Visible top cover of a robotic mower that lives outdoors. Datum: the ground under the middle of the rear axle, x left, y rearward, z up (mm).
- Rests on eight chassis posts, screwed from below: (±94, -346, 156), (±168, -228, 152), (±140, -165, 176), (±50, 24, 224).
- A control panel 2.4 thick, up to 142 wide, from y -370 to -36, lies flush in the crown and is sealed. Six screws from below: (±58, -330, 175), (±61, -200, 223), (±36, -47, 239).
- A light in each shoulder, y -331 to -178, x 124 to 153.
- Bumper lugs screw on from below at (±50, -398, 114) and (±135, -374, 101); antennas at (±32, 30, 232) and (±44, -14, 236); contact holders at (±62, 1, 222) and (±46, 61, 222).
- A badge 1.3 thick at the nose, standing 0.4 proud.
- The rear rim takes part of a 210 N lift.
- Sun, rain, hose. 60,000 a year.

Years of sun decide the material: ASA keeps its colour and toughness unpainted. At 60,000 a year the double-curved skin is injection-moulded, with the mould opening upward.

The wall is 3.4 mm, enough for a broad crown that people lean on. Round the panel the skin drops to a ledge 2.6 below the surface and 3 thick. The panel's 2.4 then leaves 0.2 for sealant, with a 0.5 gap round its edge. Inside the ledge the crown is open, so that leads and the panel's underside have room.

Whatever is screwed to the shell is screwed from below, so no screw shows. Twenty bosses, 7.6 across at the mouth with 2.8 pilot holes, reach down to the given heights. They are cored nearly up to the skin, because solid bosses would leave sink marks on the outside.

The shoulder openings go straight through. The badge gets a recess 1 mm deep, which protects its edge.

The part in FreeCAD (millimetres):

```python
"""Shell."""

import math
import FreeCAD as App
import Part
from FreeCAD import Vector


def tan(degrees):
    return math.tan(math.radians(degrees))


def both(half):
    """A whole outline, or a whole set of places, from the half at +x."""
    return [*half, *[(-p[0], *p[1:]) for p in reversed(half) if p[0]]]


WALL = 2.5
DRAFT = 1  # degrees
CROWN = [(-417, 96, 11, 0), (-416, 118, 11, 0), (-412, 133, 11, 1), (-401, 147, 10, 2), (-383, 163, 9, 4), (-350, 186, 6, 7), (-300, 211, 2, 10), (-260, 226, 0, 11),
         (-215, 239, 0, 11), (-160, 249, 0, 11), (-105, 254, 0, 11), (-50, 255, 0, 11), (0, 253, -1, 11), (50, 249, -7, 11), (82, 245, -13, 10), (97, 241, -16, 8),
         (104, 230, -16, 4), (106, 212, -16, 0), (107, 190, -16, 0)]
PLAN = [(62, -414, 150), (163, -379, 95), (200, -319, 105), (208, -157, 62), (113, -95, 30), (57, 114, 4)]  # half the outline at the shell's rim
RIM = [(-430, 108), (-385, 108), (-345, 110), (-305, 115), (-245, 127), (-187, 140), (-160, 148), (-135, 159), (-113, 169), (-89, 176), (-39, 187), (10, 197), (60, 207), (130, 220)]
FLANK = [(-410, 84, 0, 70, 8, 0.3, 0.3), (-404, 85, 0, 50, 10, 0.35, 0.3), (-392, 85, 0, 32, 8, 0.45, 0.3), (-370, 87, 0, 26, 7, 0.55, 0.26), (-335, 88, 0, 25, 6, 0.58, 0.24),
         (-290, 89, -2, 27, 5, 0.58, 0.22), (-240, 89, -8, 29, 5, 0.55, 0.2), (-195, 88, -16, 32, 5, 0.5, 0.18), (-160, 87, -22, 36, 10, 0.45, 0.16), (-135, 86, -22, 46, 26, 0.35, 0.2),
         (-112, 84, -12, 58, 36, 0.33, 0.25), (-92, 80, 2, 65, 26, 0.33, 0.3), (-60, 76, 6, 67, 18, 0.33, 0.3), (0, 70, 0, 69, 16, 0.33, 0.3), (60, 61, 0, 70, 14, 0.33, 0.3),
         (115, 52, 0, 72, 14, 0.33, 0.3)]
TAIL_ANGLE = 15  # of the tail's flanks to the centre line
TAIL_NOTCH = [(-15, 192), (-12, 210), (-6, 215), (79, 228), (84, 218), (130, 215)]  # the rim round the charging strips
NOSE_STEP = [(108, 100), (84, 123, 14)]  # the rim over the bumper's middle, in (x, z)
BIG = (2.8, 4, 7.6)
SHELL_WALL = 3.4
PANEL = [(68, -370, 24), (71, -215, 800), (59, -36, 24)]
PANEL_SEAT = 2.6
LEDGE = 5.6
HATCH = [(47, -361, 8), (52, -215, 300), (54, -58, 8)]  # the opening under the panel
PANEL_SCREWS = both([(58, -330, 175), (61, -200, 223), (36, -47, 239)])
SHELL_SCREWS = both([(94, -346, 156), (168, -228, 152), (140, -165, 176), (50, 24, 224)])
BUMPER_SCREWS = both([(50, -398, 114), (135, -374, 101)])
BADGE = [(-24, -401, 2), (15, -401, 2), (30, -392, 2), (17, -382, 2), (-17, -384, 2)]
BADGE_DEPTH = 1
LIGHT = [(124, -178, 1), (125, -331, 1), (146, -314, 22), (153, -245, 400), (153, -192, 14)]
ANTENNA_SCREWS = both([(32, 30, 232)])
RADIO_SCREWS = both([(44, -14, 236)])
HOLDER_SCREWS, HOLDER_LUG = [(-32, -24), (30, -24)], 222  # along and across the holder, and the height of its lugs


def outline(corners, grow=0, z=0):
    """A closed wire through corners (x, y) or (x, y, radius), moved outward by grow."""
    points = [Vector(c[0], c[1], z) for c in corners]
    hand = math.copysign(1, sum(a.cross(b).z for a, b in zip(points, points[1:] + points[:1])))
    edges, ends = [], []
    for k, corner in enumerate(corners):
        come, go = (points[k] - points[k - 1]).normalize(), (points[(k + 1) % len(points)] - points[k]).normalize()
        turn = math.atan2(come.cross(go).z, come.dot(go))
        at = points[k] + (come + go).normalize().cross(Vector(0, 0, hand)) * (grow / math.cos(turn / 2))
        radius = max(corner[2] + grow * hand * math.copysign(1, turn), 0.25) if len(corner) > 2 and corner[2] else 0
        run = radius * math.tan(abs(turn) / 2)
        ends.append((at - come * run, at + go * run))
        if radius:
            middle = at + (go - come).normalize() * (radius / math.cos(turn / 2) - radius)
            edges.append(Part.Arc(ends[-1][0], middle, ends[-1][1]).toShape())
        else:
            edges.append(None)
    lines = [Part.makeLine(a[1], b[0]) for a, b in zip(ends, ends[1:] + ends[:1])]
    return Part.Wire([e for pair in zip(edges, lines) for e in pair if e is not None])


def stack(corners, levels):
    """One outline lofted straight through levels (z, grow)."""
    return Part.makeLoft([outline(corners, grow, z) for z, grow in levels], True, True)


def prism(corners, z0, z1, grow=0, draft=DRAFT, at=None):
    """An outline that holds at z0 (or at the height given) and leans in by the draft toward z1."""
    if not draft:
        return Part.Face(outline(corners, grow, z0)).extrude(Vector(0, 0, z1 - z0))
    lean = math.copysign(1, z1 - z0) * tan(draft)
    return stack(corners, [(z, grow - (z - (z0 if at is None else at)) * lean) for z in (z0, z1)])


def peg(x, y, z0, z1, d, draft=DRAFT):
    """A round boss or core pin, d across at z0, that narrows toward z1."""
    height = z1 - z0
    if not draft:
        return Part.makeCylinder(d / 2, height, Vector(x, y, z0))
    return Part.makeCone(d / 2, d / 2 - height * tan(draft), height, Vector(x, y, z0))


def one(shape):
    """The largest solid of a boolean's result."""
    return max(shape.Solids, key=lambda s: s.Volume)


def pair(shape):
    return [shape, shape.mirror(Vector(0, 0, 0), Vector(1, 0, 0))]


def along(rows, y):
    """The row at y, on smooth curves through a table whose first column is y."""
    k = min(max(sum(r[0] <= y for r in rows) - 1, 0), len(rows) - 2)
    a, b, before, after = rows[k], rows[k + 1], rows[max(k - 1, 0)], rows[min(k + 2, len(rows) - 1)]
    step = b[0] - a[0]
    t = (y - a[0]) / step
    return [(1 + 2 * t) * (1 - t) ** 2 * a[i] + t * t * (3 - 2 * t) * b[i]
            + step * t * (1 - t) * ((1 - t) * (b[i] - before[i]) / (b[0] - before[0]) - t * (after[i] - a[i]) / (after[0] - a[0])) for i in range(1, len(a))]


def spaced(edges, count):
    """Points at even steps along a chain of edges, with both its ends."""
    length = sum(e.Length for e in edges)
    points = []
    for k in range(count):
        run = length * k / count
        for edge in edges:
            if run <= edge.Length:
                break
            run -= edge.Length
        points.append(edge.valueAt(edge.getParameterByLength(run)))
    return points + [edges[-1].valueAt(edges[-1].LastParameter)]


def top_of(solid, x, y):
    """The highest point of a solid over (x, y)."""
    inside = Part.makeLine(Vector(x, y, 300), Vector(x, y, 0)).common(solid)
    return max((v.Point for v in inside.Vertexes), key=lambda p: p.z)


def roof(depth=0):
    """All that lies under the crowned top, less a layer of that depth."""
    steps = [0.0]
    for a, b in zip(CROWN, CROWN[1:]):
        steps.append(steps[-1] + math.dist(a[:2], b[:2]))
    wires = []
    for x in (-215, 0, 215):
        share = (x / 100) ** 2
        curve = Part.BSplineCurve()
        curve.interpolate(Points=[Vector(x, y, z) for y, z, *_ in CROWN], Parameters=steps)
        centre = curve.toShape()
        points = []
        for (y, z, back, down), step in zip(CROWN, steps):
            way = centre.tangentAt(step)
            points.append(Vector(x, y + back * share + way.z * depth, z - down * share - way.y * depth))
        feet = [Vector(x, p.y, 20 + depth) for p in (points[-1], points[0])]
        crown = Part.BSplineCurve()
        crown.interpolate(Points=points, Parameters=steps)
        wires.append(Part.Wire([crown.toShape(), *(Part.makeLine(a, b) for a, b in zip([points[-1], *feet], [*feet, points[0]]))]))
    return Part.makeLoft(wires, True, False, False, 8)


def flank_grid():
    """Ribs of points from above the crease to below the rim, evenly spaced along the rim."""
    rim = outline(both(PLAN))
    crowned = roof()
    spots = sorted((p for p in spaced(rim.OrderedEdges, 104) if p.x > 55 and -405 < p.y < 112), key=lambda p: p.y)
    ribs = []
    for spot in spots:
        crease, back, slope, lean, hold, full = along(FLANK, spot.y)
        top = Vector(crease, spot.y + back, top_of(crowned, crease, min(spot.y + back, 85)).z)
        low = Vector(spot.x, spot.y, along(RIM, spot.y)[0])
        way, chord = Vector(low.x - top.x, -back, 0).normalize(), (top - low).Length
        out, up = (way - Vector(0, 0, tan(slope))).normalize(), (Vector(0, 0, 1) - way * tan(lean)).normalize()
        bend = Part.BezierCurve()
        bend.setPoles([top, top + out * (hold * chord), low + up * (full * chord), low])
        ribs.append(spaced([Part.makeLine(top - out * 14, top), bend.toShape(), Part.makeLine(low, low - up * 10)], 14))
    return [*([p + Vector(-13, -5.5, 0) * k for p in ribs[0]] for k in (3, 2, 1)), *ribs]


GRID = flank_grid()


def fitted(grid):
    """A smooth surface along a grid of points."""
    surface = Part.BSplineSurface()
    surface.approximate(Points=grid, DegMin=3, DegMax=3, Continuity=2, Tolerance=0.15, ParamType="ChordLength")
    return surface


def beside(depth=0):
    """All that lies outside the left flank, with a layer of that depth."""
    surface = fitted(GRID)
    if depth:
        grid = []
        for rib in GRID:
            normals = [surface.normal(*surface.projectPoint(p, "LowerDistanceParameters")) for p in rib]
            grid.append([p - n * math.copysign(depth, n.x) for p, n in zip(rib, normals)])
        surface = fitted(grid)
    return surface.toShape().extrude(Vector(220, 0, 0))


def under_rim(drop=0, notch=True):
    """All that lies under the shell's rim."""
    rim = [Vector(-300, y, z - drop) for y, z in RIM if y < 0 or not notch]
    line = Part.BSplineCurve()
    line.interpolate(rim)
    points = [rim[-1], *(Vector(-300, y, z - drop) for y, z in TAIL_NOTCH if notch), Vector(-300, RIM[-1][0], 0), Vector(-300, RIM[0][0], 0), rim[0]]
    wire = Part.Wire([line.toShape(), *(Part.makeLine(a, b) for a, b in zip(points, points[1:]))])
    return Part.Face(wire).extrude(Vector(600, 0, 0))


def dome(depth=0):
    """The shell's body as a solid, less a layer of that depth, cut off under the rim."""
    return one(one(roof(depth).cut(under_rim(3 if depth else 0, False))).cut(pair(beside(depth))))


def shaft_of(corners, grow=0):
    """An outline drawn up through the shoulder, with draft."""
    return prism(corners, 130, 240, grow, 0.7, at=188)


def hanging_boss(x, y, z, skin, size=BIG):
    """A boss from z up into a wall, of which skin is the middle; it is cored to the wall."""
    top = top_of(skin, x, y)
    face = min(skin.Faces, key=lambda f: f.distToShape(Part.Vertex(top))[0])
    normal = face.normalAt(*face.Surface.parameter(top))
    beyond = Part.makeCylinder(100, 100, top, normal * math.copysign(1, normal.z))
    boss = one(peg(x, y, z, top.z + 8, size[2], -0.5).cut(beyond))
    return one(boss.cut(peg(x, y, z, min(top.z - 2.2, z + 11.5 * size[0]), size[0], 0.5)))


def holder_screws():
    """Places along the left flank of the tail, and their mirror images."""
    way = Vector(-math.sin(math.radians(TAIL_ANGLE)), math.cos(math.radians(TAIL_ANGLE)), 0)
    out = Vector(way.y, -way.x, 0)
    return both([(p.x, p.y, HOLDER_LUG) for p in (Vector(77, 38, 0) + way * u + out * w for u, w in HOLDER_SCREWS)])


panel = both(PANEL)
shell = one(dome().cut(under_rim()))
nose = prism(both(NOSE_STEP) + [(-108, 90), (108, 90)], 385, 430, draft=0)
shell = shell.cut(nose.rotated(Vector(0, 0, 0), Vector(1, 0, 0), 90))
ledge = one(prism(panel, 120, 290, WALL, -DRAFT, at=220).cut(roof(LEDGE)))
cup_roof = roof(LEDGE - 1)
cups = [one(peg(x, y, z - WALL, z + 30, 13, -DRAFT).common(cup_roof)) for x, y, z in PANEL_SCREWS]
shell = shell.cut(one(one(dome(SHELL_WALL).cut(ledge)).cut(cups)))
shell = shell.cut(one(prism(panel, 120, 290, 0.5, 0).cut(roof(PANEL_SEAT))))
shell = shell.cut([prism(both(HATCH), 150, 290, draft=0), *pair(shaft_of(LIGHT))])
shell = shell.cut(one(prism(BADGE, 130, 190, draft=0).cut(roof(BADGE_DEPTH))))
shell = shell.cut([peg(x, y, z, z + 30, 8.6, -DRAFT).fuse(peg(x, y, z - 5, z + 1, BIG[1], 0)) for x, y, z in PANEL_SCREWS])
skin = dome(SHELL_WALL / 2)
shell = shell.fuse([hanging_boss(*at, skin) for at in SHELL_SCREWS + BUMPER_SCREWS + ANTENNA_SCREWS + RADIO_SCREWS + holder_screws()])

result = one(shell.removeSplitter())
Part.show(result)
```
